Inside a small strain wave gear, the flexible cup's base must be held against a robot's wrist and pass on 11 N m at peak; 1,000 such joints are built a year. Heights count from the wrist's face, in mm: the cup's base is 2.4 thick and 17.8 across, with a 6 mm bore and six 3.4 holes on a 12 mm circle, and the wrist's floor behind it is 3.5 thick with a reamed 6 mm bore and the same six holes, open to M3 screws from behind. The piece also supports the end of the fast input shaft, in a 3 × 7 × 3 ball bearing lying between 5 and 8; the wave generator turns from 8.5 upward, and everything runs in grease.

One turned ring clamps the cup, centres it and houses the bearing. Its 5.98 mm spigot passes through the cup's base and 2.5 mm into the wrist's bore, so cup and wrist share one centre.

The ring is 17.8 mm across, like the cup's base, and ends at 8 mm, which leaves 0.5 mm to the wave generator. A 0.5 mm fillet rounds its lower edge, where the cup's base ends and its thin diaphragm begins.

There is no dowel, so friction carries the torque: 11 / (6 × 0.006) = 306 N at each screw. At a friction of 0.15 that needs 2.0 kN of clamping each, which M3 screws of class 12.9 can give. A 10 mm screw has 4.1 mm of thread in the ring, and only 1.0 mm of wall remains between thread and bearing bore. Both call for 42CrMo4.

The bearing's seat is 7.01 mm, so it slides in as the shaft is fitted. A 5 mm relief below keeps the inner ring and shaft clear.

The part in FreeCAD (millimetres):

```python
"""J5 clamp ring. The wrist's face, from which the brief counts its heights, lies at z = 21 (J5_OUT); z rises toward the wave generator."""

import math
import FreeCAD as App
import Part
from FreeCAD import Vector

LIGHT = 0.01
SLIDING = 0.02  # play of the spigot in the 6 mm bores of cup and wrist


def circle_of(count, across, start=0, at=(0, 0)):
    return tuple(polar(across / 2, start + 360 * k / count, at) for k in range(count))


def polar(radius, angle, at=(0, 0)):
    return at[0] + radius * math.cos(math.radians(angle)), at[1] + radius * math.sin(math.radians(angle))


GEAR_11_OUT = 17.8
GEAR_11_OUT_BOLTS = circle_of(6, 12)
FLEX_BOSS_T = 2.4
FLEX_BORE = 6
B683_D, B683_WIDTH = 7, 3


def cylinder(radius, bottom, top, spot=(0, 0)):
    """An upright cylinder between two heights."""
    return Part.makeCylinder(radius, top - bottom, Vector(spot[0], spot[1], bottom))


def edges_at(shape, level):
    """The edges whose centres lie at that height."""
    return [e for e in shape.Edges if abs(e.CenterOfMass.z - level) < 1e-4]


J5_OUT = 21
RING_FOOT, RING_TOP = J5_OUT + FLEX_BOSS_T, J5_OUT + 8
SPIGOT_END = J5_OUT - 2.5
SEAT_FLOOR = RING_TOP - B683_WIDTH - 0.1

# Ring and spigot
spigot = cylinder((FLEX_BORE - SLIDING) / 2, SPIGOT_END, RING_FOOT)
piece = cylinder(GEAR_11_OUT / 2, RING_FOOT, RING_TOP).fuse(spigot).removeSplitter()

# Bearing seat, with a relief below it
piece = piece.cut(cylinder((B683_D + LIGHT) / 2, SEAT_FLOOR, RING_TOP))
piece = piece.cut(cylinder(2.5, SEAT_FLOOR - 0.5, SEAT_FLOOR))

# Round the outer edge of the foot, chamfer the spigot's end and both edges of the top
foot_edge = [e for e in edges_at(piece, RING_FOOT) if e.Length > math.pi * FLEX_BORE]
piece = piece.makeFillet(0.5, foot_edge)
piece = piece.makeChamfer(0.3, edges_at(piece, SPIGOT_END) + edges_at(piece, RING_TOP))

# output screws
screws = [cylinder(3 / 2, RING_FOOT - 1, RING_TOP, spot) for spot in GEAR_11_OUT_BOLTS]
piece = piece.cut(screws)

result = piece
Part.show(result)
```
